- Main half of a pluggable transceiver's housing; 100,000 a year; 0–70 °C.
- Datum (mm): x=0 cage stop face, fibre end negative; z=0 top face; y=0 centre.
- Cage: 18.35×8.5 section behind x=−48.2; 5×0.25 flaps catch at x=−29.6, 125 N together.
- LC ports: 4.69 square, y=±3.125, z=5; mouth x=−67.3, catch x=−65.5, keyway 3.4.
- Receptacles: Ø2.9, Ø4 flanges x=−54.6 to −53.6, gasket (12.4 wide, squeezed to 12, 3° wedge) ahead; boxes 5.6 wide, reaching x=−36, z=6.95.
- Board: 15.8 wide, z=5.25–6.25, Ø3.3 hole at x=−5.3, pushed with 60 N.
- Lid: seam z=1.4, or 2.6 behind x=−24; M1.6 screws at x=−5.3 and x=−53.6, y=±7.
- Latch arms: 0.3×5.3, z=4.25, sunk 1 mm at the flaps; 2.4 high cams reach x=−26.4; windows 7.1×3.2 from x=−42.6; 30 N pull, travel 1.8 forward.
- Latch bridge: underside z=9.6; two tabs, 1.4 wide at y=±3.125, dip to z=8.7 in the spring channels and bear on the springs at x=−51.
- Springs: Ø1.4×7.8, y=±3.125, z=8.8, rear end x=−51.
- Label: 27.4×15.6, 0.1 thick, centred x=−21.

Ports, latch shoulders and board seat go into one piece, so that a tug on the fibre stays inside it. It is a zinc die casting, nickel plated, with slides for the sides and port mouths; the screw holes are drilled and tapped. The floor is 0.8 mm thick, and 0.65 mm under the label.

The cam needs a 2.8 mm high pocket through each latch shoulder. A flap keeps 2.2 mm of contact: 62.5 N / (2.2 x 0.25) = 114 MPa, under the 132 MPa allowed for zinc. A 0.45 mm lead-out at 30° passes the flap over from the cam.

A block 5.1 mm long and 2.8 mm high stands in each side groove. The arm's window meets it after 1.8 mm, so the pull ends on solid metal.

The receptacles sit in half-round saddles with 0.02 mm of radial play. The board rests on side ledges, and a 3.3 mm boss through its hole takes the 60 N: 60 x 1.95 / 3.33 = 35 MPa. Spring channels 1.7 mm wide are open towards the bridge, so the springs can be laid in.

The part in CadQuery (millimetres):

```python
"""Bottom shell. The label side, with the nose, both LC ports and the latch pockets."""

from math import radians, tan
import cadquery as cq

WIDTH, HEIGHT = 18.35, 8.5
LATCH_X = -29.6
SHOULDER_X = -48.2
CARD_X = 2.5
CARD_T = 1
CARD_Z = HEIGHT - 2.25 - CARD_T
PORT = 4.69
PORT_PITCH = 6.25
KEYWAY_W = 3.4
FRONT_X, CATCH_X, AXIS_Z = -67.3, -65.5, 5
PORT_END_X = CATCH_X + 8.8
PORT_YS = (-PORT_PITCH / 2, PORT_PITCH / 2)  # transmit, receive
ROOF_X = -61
ROOF_Z = AXIS_Z - PORT / 2
PORT_DRAFT = 0.6
WALL, DRAFT, EDGE_R, CORNER_R, FLOOR_R, PLAY = 0.8, 1, 0.4, 0.5, 0.3, 0.1
SEAM_FRONT_Z, SEAM_REAR_Z, SEAM_STEP_XS = 1.4, 2.6, (-27.8, -24)
WALL_END_X, TONGUE_W = -4, 13.6
NOSE_Z, PLATE_W, PLATE_T, BLOCK_W = 9.5, 16.6, 1.2, 13.8
NOSE_GROOVE_X, NOSE_GROOVE_W, NOSE_GROOVE_DEPTH = -64.6, 0.8, 0.3
POCKET_Y, POCKET_END_X = 7.8, -26.2
GUIDE_XS, GUIDE_H = (-42.4, -37.3), 2.8  # a block in the window of each slider arm
BEVEL, TIP_BEVEL, BEVEL_ANGLE = 0.25, 0.4, 30  # lead-ins at the ports and saddles, and at the plug-in end
LATCH_BEVEL = 0.45  # lead-out of the latch shoulders, which takes the cage's flaps over from the cams
LABEL_X = -21
LABEL_Z = HEIGHT - 0.15
LABEL_L = 27.4
LABEL_W = 15.6
LABEL_R = 0.8
LABEL_RIM = 0.2
SADDLE_W, SADDLE_END_X, SADDLE_PLAY, SADDLE_ROOF_Z = 11, -52.7, 0.02, 7.3
OPTICS_ROOM_X, OPTICS_ROOM_W, BOARD_ROOM_X, BOARD_ROOM_W, LEDGE_W = -51.4, 14.2, -25.5, 16.15, 15.1
BOSS_D = 3.3
BOSS_Z, TRACK_ROOM = CARD_Z - PLAY, 0.2  # room for a board 0.1 over size, and for its tracks at the rear wall
THREAD_D = 1.6
TAP_DRILL_D = 1.25
REAR_SCREW = (-5.3, 0)
NOSE_SCREWS = [(-53.6, y) for y in (-7, 7)]
TAP_DEPTH, DRILL_DEPTH = 4.4, 5.6
SHEET = 0.3
SLIDE_PLAY = 0.2
BEND_R, GROOVE_Y = 4 * SHEET, WIDTH / 2 - SHEET - PLAY
ARM_Z = HEIGHT / 2
ARM_H = 5.3
CAM_W = 2.4
SPRING_TAB_X = -51
CHANNEL_XS, CHANNEL_W, CHANNEL_Z = (-58.8, -48.9), 1.7, 8
BARREL_D = 2.9
FLANGE_XS = (-54.6, -53.6)
BOX_XS = (-51, -36)
CHIP_X = -23
GASKET_X = -55.9
GASKET_T = 1.2
GASKET_SLOT_W = 12
GASKET_DRAFT = 3


def rounded(length, width, r):
    """A rectangle with round corners."""
    return cq.Sketch().rect(length, width).vertices().fillet(r).reset()


def prism(xs, width, zs, y=0, r=0, taper=0):
    """A boss or pocket between two x, from the first z to the second, narrowing by its draft."""
    length = xs[1] - xs[0]
    plan = rounded(length, width, r) if r else cq.Sketch().rect(length, width)
    return (
        cq.Workplane("XY", origin=(sum(xs) / 2, y, zs[0]))
        .placeSketch(plan)
        .extrude(zs[1] - zs[0], taper=taper)
    )


def pocket(xs, width, zs):
    """A cast pocket with draft, round corners and a fillet round its floor."""
    core = prism(xs, width, zs, r=CORNER_R + FLOOR_R, taper=2 * DRAFT)
    return core.faces(">Z").edges().fillet(FLOOR_R)


def bevel(plane, corner, ways, size, length):
    """A lead-in across a corner that lies in the plane; ways are the signs of its long and its short leg."""
    u, v = corner
    return (
        plane.polyline([corner, (u + ways[0] * size / tan(radians(BEVEL_ANGLE)), v), (u, v + ways[1] * size)])
        .close()
        .extrude(length / 2, both=True)
    )


def trough(xs, width, zs, draft, y=0):
    """A slot along x, widest at the seam, with drafted sides and a fillet along both edges of its floor."""
    height = zs[1] - zs[0]
    floor_w = width - 2 * height * tan(radians(draft))
    return (
        cq.Workplane("YZ", origin=(xs[0], y, zs[0]))
        .polyline([(-width / 2, 0), (width / 2, 0), (floor_w / 2, height), (-floor_w / 2, height)])
        .close()
        .extrude(xs[1] - xs[0])
        .edges("|X").edges(">Z").fillet(FLOOR_R)
    )


floor_z, card_back_z = HEIGHT - WALL, CARD_Z + CARD_T
lean = (HEIGHT - SEAM_REAR_Z) * tan(radians(DRAFT))
shell = (
    cq.Workplane("XZ")
    .polyline([
        (SHOULDER_X, SEAM_FRONT_Z),
        (SEAM_STEP_XS[0], SEAM_FRONT_Z),
        (SEAM_STEP_XS[1], SEAM_REAR_Z),
        (WALL_END_X - lean, SEAM_REAR_Z),
        (WALL_END_X, HEIGHT),
        (SHOULDER_X, HEIGHT),
    ])
    .close()
    .extrude(WIDTH / 2, both=True)
    .edges("|X").edges(">Z").fillet(EDGE_R)
    .cut(bevel(cq.Workplane("XZ"), (WALL_END_X, HEIGHT), (-1, -1), BEVEL, WIDTH))
)
for xs, width, low_z, r in (
    ((PORT_END_X, SHOULDER_X), 2 * GROOVE_Y, SEAM_FRONT_Z, BEND_R - PLAY),
    ((FRONT_X, PORT_END_X), PLATE_W, NOSE_Z - PLATE_T, EDGE_R),
):
    shell = shell.union(prism(xs, width, (low_z, NOSE_Z)).edges("|X").edges(">Z").fillet(r))
shell = (
    shell
    .union(prism((FRONT_X, PORT_END_X), BLOCK_W, (SEAM_FRONT_Z, NOSE_Z - PLATE_T)))
    .union(prism((WALL_END_X - WALL, CARD_X), TONGUE_W, (floor_z, HEIGHT), r=CORNER_R))
    .cut(bevel(cq.Workplane("XZ"), (CARD_X, HEIGHT), (-1, -1), TIP_BEVEL, WIDTH))
)

# LC ports: a bevelled square mouth with a keyway, open behind the catch
bay_depth = ROOF_Z + PORT - SEAM_FRONT_Z
bay_w = PORT + 2 * bay_depth * tan(radians(PORT_DRAFT))
for y in PORT_YS:
    front = cq.Workplane("YZ", origin=(FRONT_X, y, AXIS_Z))
    mouth = front.placeSketch(rounded(PORT + 2 * BEVEL, PORT + 2 * BEVEL, FLOOR_R + BEVEL)).extrude(
        2 * BEVEL, taper=BEVEL_ANGLE
    )
    port = front.placeSketch(rounded(PORT, PORT, FLOOR_R)).extrude(CATCH_X - FRONT_X)
    keyway = prism((FRONT_X, CATCH_X), KEYWAY_W, (0, AXIS_Z), y)
    bay = trough((CATCH_X, PORT_END_X), bay_w, (SEAM_FRONT_Z, SEAM_FRONT_Z + bay_depth), PORT_DRAFT, y)
    shell = shell.cut(mouth).cut(port).cut(keyway).cut(bay)
shell = shell.cut(prism((ROOF_X, PORT_END_X + WALL), SADDLE_W, (SEAM_FRONT_Z, ROOF_Z + PLAY)))

# Rooms for the optics and the board
shell = (
    shell
    .cut(prism((PORT_END_X - PLAY, SADDLE_END_X + WALL), SADDLE_W + PLAY, (SEAM_FRONT_Z, AXIS_Z), taper=DRAFT))
    .cut(pocket((SADDLE_END_X, BOX_XS[1]), SADDLE_W + 3 * PLAY, (SEAM_FRONT_Z, SADDLE_ROOF_Z)))
    .cut(pocket((OPTICS_ROOM_X, CHIP_X), OPTICS_ROOM_W, (SEAM_FRONT_Z, SADDLE_ROOF_Z)))
    .cut(pocket((SHOULDER_X, CHIP_X), OPTICS_ROOM_W, (SEAM_FRONT_Z, floor_z)))
    .cut(pocket((BOARD_ROOM_X, WALL_END_X - WALL), LEDGE_W, (SEAM_FRONT_Z, floor_z)))
    .cut(prism((BOARD_ROOM_X, 0), BOARD_ROOM_W, (SEAM_FRONT_Z, card_back_z), r=CORNER_R, taper=DRAFT))
    .cut(prism((WALL_END_X - 2 * WALL, 0), LEDGE_W - CORNER_R, (card_back_z, card_back_z + TRACK_ROOM)))
)

# Close half-round seats for both receptacles, and the slot for their flanges and the gasket
seats = (
    cq.Workplane("YZ", origin=(PORT_END_X - PLAY, 0, AXIS_Z))
    .pushPoints([(y, 0) for y in PORT_YS])
    .circle(BARREL_D / 2 + SADDLE_PLAY)
    .extrude(SADDLE_END_X - PORT_END_X + CORNER_R)
)
shell = shell.cut(seats).cut(prism((GASKET_X, FLANGE_XS[1]), SADDLE_W - PLAY, (SEAM_FRONT_Z, SADDLE_ROOF_Z)))
for x, outward in ((GASKET_X, -1), (FLANGE_XS[1], 1)):
    shell = shell.cut(bevel(cq.Workplane("ZX"), (AXIS_Z, x), (1, outward), BEVEL, SADDLE_W - PLAY))
shell = shell.cut(
    trough((GASKET_X, GASKET_X + GASKET_T + PLAY), GASKET_SLOT_W, (SEAM_FRONT_Z, SADDLE_ROOF_Z), GASKET_DRAFT)
)

boss = (
    cq.Workplane("XY", origin=(*REAR_SCREW, floor_z))
    .workplane(invert=True)
    .circle(BOSS_D / 2)
    .extrude(floor_z - BOSS_Z, taper=DRAFT)
)
shell = shell.union(boss)

# Side grooves for the slider's arms; the deep pocket ends in the latch shoulder, and the block stops the pull
rail_z = ARM_Z + ARM_H / 2 + SLIDE_PLAY
cam_zs = (ARM_Z - CAM_W / 2 - SLIDE_PLAY, ARM_Z + CAM_W / 2 + SLIDE_PLAY)
for side in (-1, 1):
    for xs, floor_y, zs in (
        ((SHOULDER_X, LATCH_X), GROOVE_Y, (SEAM_FRONT_Z, rail_z)),
        ((GUIDE_XS[1], LATCH_X), POCKET_Y, (SEAM_FRONT_Z, rail_z)),
        ((LATCH_X, POCKET_END_X), POCKET_Y, cam_zs),
    ):
        shell = shell.cut(prism(xs, WIDTH, zs, side * (floor_y + WIDTH / 2)))
    guide = prism(
        GUIDE_XS,
        WIDTH / 2 - GROOVE_Y,
        (ARM_Z - GUIDE_H / 2, ARM_Z + GUIDE_H / 2),
        side * (GROOVE_Y + WIDTH / 2) / 2,
    ).edges("|Y").fillet(EDGE_R)
    lead_out = bevel(
        cq.Workplane("XY", origin=(0, 0, (SEAM_FRONT_Z + rail_z) / 2)),
        (LATCH_X, side * WIDTH / 2),
        (1, -side),
        LATCH_BEVEL,
        rail_z - SEAM_FRONT_Z,
    )
    shell = shell.union(guide).cut(lead_out)

# Spring channels, whose front walls seat the springs, nose grooves and label recess
for y in PORT_YS:
    shell = shell.cut(prism(CHANNEL_XS, CHANNEL_W, (CHANNEL_Z, NOSE_Z), y)).cut(
        prism((NOSE_GROOVE_X, SPRING_TAB_X), NOSE_GROOVE_W, (NOSE_Z - NOSE_GROOVE_DEPTH, NOSE_Z), y, FLOOR_R)
    )
reach = LABEL_L / 2 + LABEL_RIM
shell = shell.cut(
    prism((LABEL_X - reach, LABEL_X + reach), LABEL_W + 2 * LABEL_RIM, (LABEL_Z, HEIGHT), r=LABEL_R + LABEL_RIM)
)

# Screw holes
seam_plane = cq.Workplane("XY", origin=(0, 0, SEAM_FRONT_Z))
shell = (
    shell
    .cut(seam_plane.pushPoints([REAR_SCREW]).circle(THREAD_D / 2).extrude(NOSE_Z - SEAM_FRONT_Z))
    .cut(seam_plane.pushPoints(NOSE_SCREWS).circle(THREAD_D / 2).extrude(TAP_DEPTH))
    .cut(seam_plane.pushPoints(NOSE_SCREWS).circle(TAP_DRILL_D / 2).extrude(DRILL_DEPTH))
)

result = shell
```
